- On a sprue picker's carriage, a flexible sleeve with air tubes and a lead rises to the moving arm. This piece holds the sleeve's gland.
- Datum: the carriage's upright side pad and its top edge. The pad is 24 high and about 36 wide. At its lower end is a step: below it the casting stands up to 2.5 further out.
- Two M5 threads in the pad, 22 apart, 15 below the top edge.
- Gland: M25 x 1.5, upright, its axis 44 out from the pad and midway between the screws. Its hexagon above and its lock nut below are both 30 across flats.
- The sleeve flexes at every stroke; allow 50 N down at the gland.
- Oil mist, indoors; 500 a year.

A shelf for the gland and a leg for the two screws make an angle, so one laser-cut blank with one bend does it. DC01 bends easily and takes paint.

The 50 N at 44 mm bend the shelf's root with 2.2 N m. At 44 wide and 2.66 thick that is 42 MPa, and 57 across the leg's screw holes. Sheet of 1.21 mm would reach about 270 MPa there and could stay bent. The inside bend radius equals the thickness.

The shelf reaches 68 out, so the nut, 34.6 over its corners, sits wholly on it. The hole is 25.5, and the free corners are rounded to 10. The leg is 25 long over all, and its lower end stays 1 mm above the pad's step. At 26 it would meet the step with no gap: only the 0.25 mm round each screw would take up scatter and paint, and beyond that the screws would not enter. The 5.5 mm screw holes are 17 below the shelf's top, almost 9 mm clear of the bend, so bending does not pull them oval.

The model, in CadQuery:

```python
"""Sleeve bracket, drawn upside down: z points down from the shelf's top, which lies 2 above the pad's top edge.

The pad's face is x = 0, and the shelf reaches out toward -x.
"""

import cadquery as cq

CLEARANCE = {3: 3.4, 4: 4.5, 5: 5.5, 6: 6.6, 8: 9, 10: 11}  # ISO 273

CARRIAGE_X = 76
CARRIAGE_SPAN = (-88, 84)
BRACKET_SCREW_Z = 69
PAD_SCREW_Y = 11

SHELF_T, SHELF_R, SHELF_W, SHELF_L, SHELF_LEG, GLAND_X = 2.66, 2.66, 44, 68, 25, 120  # the leg ends 1 above the pad's step
SPIRAL_THREAD = 25  # EN 60423, 1.5 pitch
SHELF_Z, SHELF_CORNER = CARRIAGE_SPAN[1] + 2, 10

edge = -SHELF_R - SHELF_T

# The folded sheet: shelf, bend and leg
bracket = (
    cq.Workplane("XZ")
    .moveTo(-SHELF_L, 0)
    .lineTo(edge, 0)
    .tangentArcPoint((0, -edge), relative=False)
    .lineTo(0, SHELF_LEG)
    .lineTo(-SHELF_T, SHELF_LEG)
    .lineTo(-SHELF_T, -edge)
    .tangentArcPoint((edge, SHELF_T), relative=False)
    .lineTo(-SHELF_L, SHELF_T)
    .close()
    .extrude(SHELF_W / 2, both=True)
    .edges("|Z and <X")
    .fillet(SHELF_CORNER)
)

# Screw holes in the leg
bracket = (
    bracket.copyWorkplane(cq.Workplane("YZ"))
    .pushPoints([(k * PAD_SCREW_Y, SHELF_Z - BRACKET_SCREW_Z) for k in (-1, 1)])
    .circle(CLEARANCE[5] / 2)
    .cutBlind(-SHELF_T)
)

# Gland hole in the shelf
bracket = (
    bracket.copyWorkplane(cq.Workplane("XY"))
    .pushPoints([(CARRIAGE_X - GLAND_X, 0)])
    .circle((SPIRAL_THREAD + 0.5) / 2)
    .cutBlind(SHELF_T)
)

result = bracket
```
